We need the roof of a walking robot's battery bay, which also carries a 0.1 kg payload through the top plate. Take the body's centre as datum, x forward, z up from the legs' lift axes, mm.

- The swollen pack reaches z = 4.8. Four pillars end there, at (±20.5, ±20.3), with 2 mm screws coming down through you.
- The top plate lies at z = 11.5 to 14.5. Its opening is free to |x| = 55, |y| = 19.2 at your supports.
- Hangers under that plate have inner faces at y = ±19.2. Level 2 mm screws at x = ±48, z = 7.3 reach in to |y| = 14.8.
- The payload's 2 mm screws are at (±48.7, ±17). It must sit clear of the plate.
- A rear wall, 12 wide, clicks into your underside. Its barb starts at x = −31.3, is 0.9 high from −32.8 to −33.1, and ends at −34. Behind the barb, a lip from x = −35.1 to −37.5 rises to z = 5.9 and stops the wall against your rear edge.
- Beyond |x| = 38, leave the electronics below open except for payload supports.

20 a year, used indoors.

This piece is a roof and a payload stand in one. It is PLA, printed flat. The deck and the feet of all four posts share the level z = 4.8, so it prints without support.

The deck is 2 mm thick and ends at x = ±35, which leaves the electronics beyond it in open air. Windows lighten it. Only four arms, 4.2 mm wide, run on to the posts.

Each post stops 0.1 mm short of its hanger. The level screw passes through its whole 4.2 mm, so the payload's weight goes into the top plate and does not bend the thin arm. The posts rise to z = 16.2, which holds the payload 1.7 mm above the plate. Their 1.7 mm holes are 6.5 mm deep and countersunk, to start a thread-forming screw.

The groove for the wall's barb is 0.9 mm deep and leaves 1.1 mm of deck. It is 12.4 mm wide, 0.2 mm more than the wall at each side.

CAD program (FreeCAD, mm):

```python
"""Centre piece. The roof of the battery bay; its four posts hang on the top plate, rise through it and take a payload."""

import FreeCAD as App
import Part
from FreeCAD import Vector

FIT = 0.1
LEAD_IN = 0.4
CLEAR_D = 2.2
PILOT_D = 1.7
DECK_T, LOWER_DECK_Z, DECK_END = 2, -8.8, 35
UPPER_DECK_Z = 4.8
DECK_EDGE = [(10, 10.7), (15, 15), (18.5, 22.5), (22.7, 22.5), (22.7, 11.5), (29.5, 18), (31, 22.5), (DECK_END, 22.5)]
DECK_WINDOWS, DECK_WINDOW_W = [(-15, 7), (0, 16), (15, 7)], 12  # middle, length
DECK_END_WINDOW = [(22, 5.5), (30.7, 12.5)]
DECK_EYE = [(14.5, 10.7), (18.5, 10.7), (18.5, 15.5)]
POST_Y, POST_W, POST_HOLE_X, POST_TOP, POST_HOLE_DEPTH = 17, 4.2, 48.7, 16.2, 6.5
POST_END, POST_HEEL_R = 52, 2
POST_SIDE = [(33, UPPER_DECK_Z), (POST_END, UPPER_DECK_Z), (POST_END, POST_TOP), (45.5, POST_TOP), (44, 11), (40.5, UPPER_DECK_Z + DECK_T), (33, UPPER_DECK_Z + DECK_T)]
HANGER_X, HANGER_Z, HANGER_T = 48, 7.3, 3.6  # each post is screwed to a hanger under the top plate
HANGER_Y = POST_Y + POST_W / 2 + FIT + HANGER_T / 2
PILLAR_X = 20.5
PILLAR_Y = 20.3
BAY_FLOOR = LOWER_DECK_Z + DECK_T
BAY_H = UPPER_DECK_Z - BAY_FLOOR
WALL_W = 12
BARB = [(31.3, 0), (32.8, 0.9), (33.1, 0.9), (34, 0)]
BOTH = (1, -1)
PILLARS = [(a * PILLAR_X, b * PILLAR_Y) for a in BOTH for b in BOTH]


def plate(points, z, height):
    """A polygon in x and y, extruded upwards from z."""
    corners = [Vector(x, y, z) for x, y in points]
    return Part.Face(Part.makePolygon(corners + corners[:1])).extrude(Vector(0, 0, height))


def rib(points, y, width):
    """A polygon in x and z, extruded to a width with its middle at y."""
    corners = [Vector(x, y - width / 2, z) for x, z in points]
    return Part.Face(Part.makePolygon(corners + corners[:1])).extrude(Vector(0, width, 0))


def flipped(points, x=1, y=1):
    return [(x * a, y * b) for a, b in points]


def from_half(half):
    return half + [(x, -y) for x, y in half[::-1] if y]


def from_quarter(quarter):
    return from_half(quarter) + flipped(from_half(quarter), -1, -1)


def cross_hole(x, z, d, y0, y1):
    """A hole along y."""
    return Part.makeCylinder(d / 2, abs(y1 - y0), Vector(x, min(y0, y1), z), Vector(0, 1, 0))


def make_deck(z):
    openings = []
    for x, length in DECK_WINDOWS:
        openings.append(Part.makeBox(length, DECK_WINDOW_W, DECK_T, Vector(x - length / 2, -DECK_WINDOW_W / 2, z)))
    for end in BOTH:
        openings.append(plate(from_half(flipped(DECK_END_WINDOW, x=end)), z, DECK_T))
        for side in BOTH:
            openings.append(plate(flipped(DECK_EYE, end, side), z, DECK_T))
    return plate(from_quarter(DECK_EDGE), z, DECK_T).cut(openings)


def barb_groove(side):
    """The groove that a barb of the rear wall clicks into: 1 in the bay's roof, -1 in its floor"""
    middle = BAY_FLOOR + BAY_H / 2
    section = [(-x, middle + side * (BAY_H / 2 + z)) for x, z in BARB]
    return rib(section, 0, WALL_W + 4 * FIT)


posts = [rib(flipped(POST_SIDE, x=end), side * POST_Y, POST_W) for side in BOTH for end in BOTH]
centre = make_deck(UPPER_DECK_Z).fuse(posts).removeSplitter()

heels = [
    e for e in centre.Edges
    if abs(abs(e.CenterOfMass.x) - POST_END) < 1e-3 and abs(e.CenterOfMass.z - UPPER_DECK_Z) < 1e-3
]
centre = centre.makeFillet(POST_HEEL_R, heels)

down = Vector(0, 0, -1)
holes = []
for end in BOTH:
    for side in BOTH:
        top = Vector(end * POST_HOLE_X, side * POST_Y, POST_TOP)
        holes.append(Part.makeCylinder(PILOT_D / 2, POST_HOLE_DEPTH, top, down))
        holes.append(Part.makeCone(PILOT_D / 2 + LEAD_IN, PILOT_D / 2, LEAD_IN, top, down))
for end in BOTH:
    holes.append(cross_hole(end * HANGER_X, HANGER_Z, PILOT_D, -HANGER_Y, HANGER_Y))
for x, y in PILLARS:
    holes.append(Part.makeCylinder(CLEAR_D / 2, DECK_T + 2, Vector(x, y, UPPER_DECK_Z - 1)))
holes.append(barb_groove(1))

result = centre.cut(holes).removeSplitter()
Part.show(result)
```
